This is the middle shell of a drone's scanner pod, between front, rear and floor covers. The datum is the top face's centre, where the pod's neck stands with four M3 screws on a 51 mm circle, at 45° to the pod's axes, and a 26 mm cable way; an inner metal chassis takes the same screws from below and carries all the instruments. The scanner is 91 mm wide and 61 mm deep and ends 149 mm down. Front and rear covers are 116 mm apart, with screws at x = ±49.5 mm, 6 and 146 mm down; the floor's screws are at (±49.5, ±42) mm, 152 mm down. A logger has plugs on both flanks, 12 to 16 mm behind the axis and 43 to 49 mm down, which must be reachable. Seen from the front, the left wall has a 15 mm button (27 ahead, 98 down) and four 3 mm lamps (8 ahead, 75 to 105 down). Rain, sun, 200 a year.

The chassis carries the instruments, so this shell only has to keep weather out and hold the covers. A 2.4 mm ASA wall is enough, clamped at the top between neck and chassis.

It is a tunnel 110 mm wide (114 mm over its two eaves), 116 mm long and 152 mm high, open at the front, rear and bottom. That leaves about 7 mm between each wall and the scanner, 5.4 mm at the lip behind the rear cover's edge, and the chassis slides in from the front.

Thickened corners, 10 mm high, give the covers' and floor's thread-forming screws 10 to 11 mm of pilot hole; the bare wall could not hold them. The bottom ones stand 92 mm apart and reach just above the underside of the scanner's body, so they leave it only 0.5 mm a side: measure that width on each print before the scanner goes in.

Behind y = 8 mm most of each flank is cut away and left to the rear cover. The cover meets the edges of the cut with a 0.3 mm gap, and with nothing behind it rain would get in. So an inner lip, 1.5 mm thick, grows from the wall's inner face beside the cut and reaches at least 3 mm behind the cover's edge, 0.2 mm clear of the cover. Along the top, that lip alone would lead water running down the flank inside, so an eave of the same thickness hangs 3 mm over the cover's edge from outside, 0.5 mm clear. With the cover off, both logger plugs can be reached with the fingers: the lip ends 11.3 mm behind the axis and hides only the front end of the nearer plug. The left wall has a 15.6 mm hole for the button and 3.6 mm holes for the lamps.

At 200 a year it is printed, on supports, because a mould for a shell this deep would not pay.

CAD program (CadQuery, mm):

```python
"""Pod body. The brief's datum, the top face's centre, is at (0, 0, 333); z points up and the front faces -y."""

import cadquery as cq

CABLE_WAY = 26
NECK_PCD = 51
POD_HALF, POD_FRONT, POD_BACK, POD_LOW, POD_TOP, POD_WALL = 55, -58, 58, 181, 333, 2.4
POD_SEAM = 8
POD_SLANT = (265, 203)
POD_CORNER = 7
LIP_REACH, LIP_T, LIP_GAP, EAVE_GAP = 3.3, 1.5, 0.2, 0.5   # the rear cover's edge stands 0.3 inside the cut, so lip and eave lap it by 3
POD_SCREWS = [(x, z) for x in (-49.5, 49.5) for z in (POD_LOW + 6, POD_TOP - 6)]
BASE_SCREWS = [(x, y) for x in (-49.5, 49.5) for y in (-42, 42)]
BUTTON_AT, LAMPS = (-27, 235), [(-8, 228 + 10 * i) for i in range(4)]
PILOT = 2.3                                  # for 2.9 mm thread-forming screws


def prism(axis, start, end, points):
    """Extrudes an outline along X (points are y, z) or Y (x, z)."""
    if axis == "X":
        return cq.Workplane("YZ", origin=(start, 0, 0)).polyline(points).close().extrude(end - start)
    return cq.Workplane("XZ", origin=(0, start, 0)).polyline(points).close().extrude(start - end)


def block(x0, x1, y0, y1, z0, z1):
    centre = ((x0 + x1) / 2, (y0 + y1) / 2, (z0 + z1) / 2)
    return cq.Workplane("XY", origin=centre).box(abs(x1 - x0), abs(y1 - y0), abs(z1 - z0))


def pod_section(inset=0):
    half = POD_HALF - inset
    return (
        block(-half, half, POD_FRONT, POD_BACK, POD_LOW, POD_TOP - inset)
        .edges("|Y and >Z")
        .fillet(POD_CORNER - inset)
    )


def pod_wing(gap):
    """The part of each side that belongs to the rear cover."""
    return [(POD_SEAM + gap, POD_TOP - 11 - gap), (POD_SEAM + gap, POD_SLANT[0] + gap), (POD_BACK, POD_SLANT[1] + 2 * gap), (POD_BACK, POD_TOP - 11 - gap)]


part = pod_section().cut(pod_section(POD_WALL))
for s in (-1, 1):                    # screw beads in the corners
    part = part.union(block(s * 46, s * (POD_HALF - 1), POD_FRONT, POD_BACK, POD_LOW, POD_LOW + 10))
    part = part.union(block(s * 46, s * (POD_HALF - 2.2), POD_FRONT, POD_BACK, POD_TOP - 10, POD_TOP - 2.2))

lip, eave = POD_HALF - POD_WALL - LIP_GAP, POD_HALF + EAVE_GAP   # their faces toward the rear cover
top, out = POD_TOP - 11, eave + LIP_T
for s in (-1, 1):                    # the rear cover's seat: a lip behind its edges, and an eave over the top one
    part = part.union(prism("X", s * (lip - LIP_T), s * (POD_HALF - 1), pod_wing(-LIP_REACH)))
    part = part.cut(prism("X", s * lip, s * POD_HALF, pod_wing(0)))
    part = part.union(prism("Y", POD_SEAM, POD_BACK, [(s * x, z) for x, z in [(POD_HALF - 1, top), (eave, top), (eave, top - LIP_REACH),
                                                                              (out, top - LIP_REACH), (out, top + 1), (POD_HALF - 1, top + 4)]]))
part = part.cut(prism("X", -POD_HALF, POD_HALF, pod_wing(LIP_REACH)))
part = part.cut(block(-POD_HALF, 0.8 - POD_HALF, 10, 15, 190, 248).edges("|X").fillet(2))   # groove beside the seam

front = cq.Workplane("XZ", origin=(0, POD_FRONT, 0))
back = cq.Workplane("XZ", origin=(0, POD_BACK, 0))
base = cq.Workplane("XY", origin=(0, 0, POD_LOW))
roof = cq.Workplane("XY", origin=(0, 0, POD_TOP))
side = cq.Workplane("YZ", origin=(-POD_HALF, 0, 0))

part = (
    part
    .cut(front.pushPoints(POD_SCREWS).circle(PILOT / 2).extrude(-11))
    .cut(back.pushPoints(POD_SCREWS).circle(PILOT / 2).extrude(11))
    .cut(base.pushPoints(BASE_SCREWS).circle(PILOT / 2).extrude(10))
    .cut(roof.polarArray(NECK_PCD / 2, 45, 360, 4).circle(3.4 / 2).extrude(-POD_WALL))
    .cut(roof.circle(CABLE_WAY / 2).extrude(-POD_WALL))
    .cut(side.pushPoints([BUTTON_AT]).circle(15.6 / 2).extrude(POD_WALL))
    .cut(side.pushPoints(LAMPS).circle(3.6 / 2).extrude(POD_WALL))
)

result = part
```
